Background: the outer frame of a studio easel has two uprights joined by two cross rails. This is the lower rail. It also stops an inner frame from swinging backward.

Requirements:
- Span 329.8 mm between the uprights' inner faces.
- Each upright has a vertical mortise, 46.2 × 8.2 mm with round ends and 7.5 mm deep. Two 4.5 mm screw holes pass through it, 14 mm above and below its centre, for 4 × 40 mm screws whose heads sit flush in the outside of the 16 mm upright.
- A sideways push on the easel racks each joint with 10 N m.
- The inner frame rests on the front face, 12.5 mm from each end, with up to 25 N a side.
- 3,000 a year, for studios that may be unheated.

Racking decides this rail, so its depth stands upright: beech, 60 mm high and 16 mm thick. The inner frame's 25 N lands close to the ends and hardly bends it.

Each end has an oval tenon, 46 × 8 mm and 7 mm long, routed to suit the round-ended mortise. That leaves 0.1 mm all round and 0.5 mm at the bottom for glue. The tenon is half the board's thickness, and 10 N m stresses it to about 4 MPa along the grain. The shoulders seat on the uprights and set the 329.8 mm span.

Two 2.8 mm pilots run 32 mm in from each tenon's tip. A 40 mm screw reaches 31 mm past that point, so it never bottoms. The screws clamp the joint while the glue cures and back it up afterwards. The long edges are rounded by 2 mm.

The part in OpenSCAD (millimetres):

```openscad
// Lower back rail.

$fn = 96;

BOARD = 16;
EASE = 2;
PLAY = 0.5;
WASHER = 1.6;
PILOT = 2.8;
BASE_W = 430;
FOOT_W = 32;
BASE_RAIL_L = BASE_W - 2 * FOOT_W;
RAIL_W = 60;
UPRIGHT_X = BASE_RAIL_L / 2 - WASHER - PLAY - BOARD / 2;
BACK_RAIL_L = 2 * UPRIGHT_X - BOARD;
TENON_T = 8;
TENON_W = 46;
TENON_L = 7;
RAIL_SCREW_PITCH = 28;
RAIL_PILOT_DEPTH = 32;

eps = 0.01;

function pair(pitch) = [-pitch / 2, pitch / 2];

// Extrudes a y-z profile along x, centred.
module along_x(length) {
    rotate([90, 0, 90])
        linear_extrude(height = length, center = true)
            children();
}

// An upright rail along x with an oval tenon and two pilot holes at each end.
module rail(length) {
    difference() {
        union() {
            along_x(length + 2 * TENON_L)
                hull()
                    for (z = pair(TENON_W - TENON_T))
                        translate([0, z])
                            circle(d = TENON_T);
            along_x(length)
                offset(r = EASE)
                    offset(delta = -EASE)
                        square([BOARD, RAIL_W], center = true);
        }
        for (end = [0, 1])
            mirror([end, 0, 0])
                for (z = pair(RAIL_SCREW_PITCH))
                    translate([length / 2 + TENON_L - RAIL_PILOT_DEPTH, 0, z])
                        rotate([0, 90, 0])
                            cylinder(d = PILOT, h = RAIL_PILOT_DEPTH + eps);
    }
}

rail(BACK_RAIL_L);
```
